This is the skirt of a reagent carboy's screw cap; a separate PP crown closes its top and carries the gasket. Heights are from the skirt's lower edge.

The neck has an 83B buttress thread: 89 mm crest, 83 root, 12.7 pitch, flanks of 10° (loaded) and 45°, 1.75 turns starting at 20.5 mm. Its shoulder is 1.8 mm below the skirt. The crown's foot is 92 mm across, sits at 47.5 mm and must join for good.

Users close the cap by hand or with a wrench whose two prongs stand 100 mm apart, at 6.2 N·m. That pulls the thread with about 230 N. Nothing may reach beyond 145 mm across.

It is autoclaved at 121 °C and wiped with ethanol or bleach. Our moulds can unscrew cores only up to 8 mm pitch, and we need 20,000 a year.

PP stands the autoclave and welds to the PP crown. The pitch of 12.7 mm rules out an unscrewing core on our machines. The thread therefore has just under one turn, so two straight cores can part along its crest and draw up and down; the open top makes that possible.

The thread's crest is 84 mm across, which leaves 0.5 mm a side to the neck's root and 2.5 mm of overlap with its ridge.

A square band, 99.2 mm across flats, fits between the wrench's prongs. Its four corners, cut to 128 mm across, are ears for the hands. They are cored from below so that the walls stay thin and don't sink. Forty-eight flutes give grip and leave about 2.5 mm of skirt.

At the top a 92 mm seat with a small ledge takes the crown for spin welding.

CAD program (CadQuery, mm):

```python
"""Cap. The skirt, with its ears, its thread and the crown's seat."""

import cadquery as cq
from math import acos, cos, pi, radians, sin, tan

HEIGHT = 414
NECK_TOP = 345
THREAD_D = 89
UNDER_THREAD_D = 83
THREAD_PITCH = 12.7
THREAD_CREST, LOAD_FLANK, BACK_FLANK, THREAD_PLAY = 1.8, 10, 45, 0.5
THREAD_LOW, THREAD_HIGH = 20.5, 47.5  # above the cap's lower edge
CAP_GAP = 1.8  # what the cap could still go down with its gasket squeezed
CAP_Z = NECK_TOP + CAP_GAP
CAP_H, CAP_WALL = HEIGHT - CAP_Z, 3
SKIRT_R = 47.5
RIB_R = 49
CROWN_R = 44.5
CAP_TURNS, CROWN_FOOT = 47 / 48, 46
FLUTES, FLUTE_W, FLUTE_TOP = 48, 3.2, 46
EAR_R, EAR_FLATS, EAR_LOW, EAR_HIGH, BAND_LOW, BAND_HIGH = 64, 99.2, 29.5, 45, 20, 52.5
EAR_EDGE = 3.5
EAR_WALL = 1.8
DRAFT = 1


def turned(points, rounds=()):
    """A solid of revolution about Z from (radius, height) points; rounds are (point number, radius)."""
    section = cq.Sketch().polygon([*points, points[0]])
    for number, radius in rounds:
        corner = cq.selectors.NearestToPointSelector((*points[number], 0))
        section = section.reset().vertices(corner).fillet(radius)
    return cq.Workplane("XZ").placeSketch(section.reset()).revolve(360, (0, 0, 0), (0, 1, 0))


def buttress(way):
    """The section of the neck's ridge (1) or the cap's (-1); their load flanks meet at height 0."""
    middle, depth = (THREAD_D + UNDER_THREAD_D) / 4, (THREAD_D - UNDER_THREAD_D) / 2
    crest = middle + way * depth / 2 + THREAD_PLAY * (way < 0)
    root = crest - way * (depth + 1)
    load, back = tan(radians(LOAD_FLANK)), tan(radians(BACK_FLANK))
    edge = (crest - middle) * load
    return [(root, (root - middle) * load), (crest, edge), (crest, edge + way * THREAD_CREST), (root, edge + way * THREAD_CREST + (crest - root) * back)]


def ridge(section, turns, steps=24):
    """A right-hand thread of that section from THREAD_LOW up; both ends run out into the wall."""
    count, sunk = round(turns * steps), section[0][0] - section[1][0]
    wires = []
    for k in range(count + 1):
        run_out = sunk * max(0, 1 - min(k, count - k) / 3) ** 2
        angle, rise = 2 * pi * k / steps, THREAD_LOW + THREAD_PITCH * k / steps
        points = [((r + run_out) * cos(angle), (r + run_out) * sin(angle), z + rise) for r, z in section]
        wires.append(cq.Wire.makePolygon([cq.Vector(*p) for p in points], close=True))
    return cq.Workplane(obj=cq.Solid.makeLoft(wires))


def flute(top):
    """A groove in the cap's skirt, which opens downward."""
    wires = []
    for z, r, w in ((0, SKIRT_R + 0.1, FLUTE_W), (top, SKIRT_R + 0.55, FLUTE_W - 0.8)):
        points = [(r, -w / 4), (r + 1.5, -w / 2), (r + 4.5, -w / 2 - 0.1), (r + 4.5, w / 2 + 0.1), (r + 1.5, w / 2), (r, w / 4)]
        wires.append(cq.Wire.makePolygon([cq.Vector(x, y, z) for x, y in points], close=True))
    return cq.Workplane(obj=cq.Solid.makeLoft(wires))


def band_top():
    """All that lies under the sloping top of the cap's band."""
    return turned([(0, 0), (EAR_R, 0), (EAR_R, EAR_HIGH), (CROWN_R - 2, BAND_HIGH), (0, BAND_HIGH)])


def pocket_outline(z, grow):
    """The outline of one ear's pocket at height z, larger all round by grow."""
    flat = EAR_FLATS / 2 - EAR_WALL - 0.7 + grow
    inner, outer = RIB_R + 0.3 - grow, EAR_R - EAR_WALL - 0.8 + grow
    a, b = pi / 4 - acos(flat / inner), pi / 4 - acos(flat / outer)
    wire = (
        cq.Workplane("XY", origin=(0, 0, z))
        .moveTo(inner * cos(a), -inner * sin(a))
        .lineTo(outer * cos(b), -outer * sin(b))
        .threePointArc((outer, 0), (outer * cos(b), outer * sin(b)))
        .lineTo(inner * cos(a), inner * sin(a))
        .threePointArc((inner, 0), (inner * cos(a), -inner * sin(a)))
        .close()
        .val()
    )
    return wire.fillet2D(0.8 + grow, wire.Vertices())


root = THREAD_D / 2 + THREAD_PLAY
turn = ridge(buttress(-1), CAP_TURNS, 48).intersect(cq.Workplane("XY").cylinder(2 * CAP_H, root + 0.6))

# A square band; its corners are the ears
ears = (
    cq.Workplane(cq.Plane(origin=(0, 0, BAND_HIGH + 1), xDir=(1, 1, 0), normal=(0, 0, -1)))
    .rect(EAR_FLATS, EAR_FLATS)
    .extrude(BAND_HIGH, taper=DRAFT / 1.5)
    .intersect(turned([(0, BAND_LOW), (RIB_R - 1, BAND_LOW), (EAR_R - 0.3, EAR_LOW + 1), (EAR_R, EAR_HIGH), (CROWN_R - 2, BAND_HIGH), (0, BAND_HIGH)], [(2, 3)]))
)
ears = (
    ears.faces("%CONE")
    .faces(">Z")
    .edges()
    .filter(lambda e: e.Center().z < BAND_HIGH - 0.1 and e.geomType() != "LINE")
    .fillet(EAR_EDGE)
)

# The ears are cored from below
widening = (BAND_HIGH - BAND_LOW) * tan(radians(DRAFT / 1.9))
pocket = cq.Workplane(
    obj=cq.Solid.makeLoft([pocket_outline(BAND_LOW, widening), pocket_outline(BAND_HIGH, 0)])
).intersect(band_top().translate((0, 0, -CAP_WALL)))

# Flutes run up the flats, and elsewhere up into the ears
long = flute(FLUTE_TOP)
short = flute(FLUTE_TOP + 1.5).intersect(cq.Workplane("XY").cylinder(2 * CAP_H, RIB_R + 1.3))
flutes = cq.Compound.makeCompound(
    [
        (long if abs(a % 90 - 45) < 16 else short).rotate((0, 0, 0), (0, 0, 1), a).solids().val()
        for a in (360 * k / FLUTES for k in range(FLUTES))
    ]
)

cap = turned([(0, 0), (SKIRT_R - 0.2, 0), (SKIRT_R, 4), (RIB_R - 0.4, 7), (RIB_R, EAR_HIGH + 2), (0, EAR_HIGH + 2)], [(1, 1)])
cap = cap.union(ears)
for a in (0, 90, 180, 270):
    cap = cap.cut(pocket.rotate((0, 0, 0), (0, 0, 1), a))
cap = cap.cut(flutes)
cap = cap.cut(turned([(0, 0), (root + 0.3, 0), (root, THREAD_LOW + THREAD_PITCH / 3), (root + 0.25, THREAD_HIGH), (CROWN_FOOT, THREAD_HIGH), (CROWN_FOOT + 0.2, BAND_HIGH), (0, BAND_HIGH)]))
cap = cap.union(turn)

result = cap
```
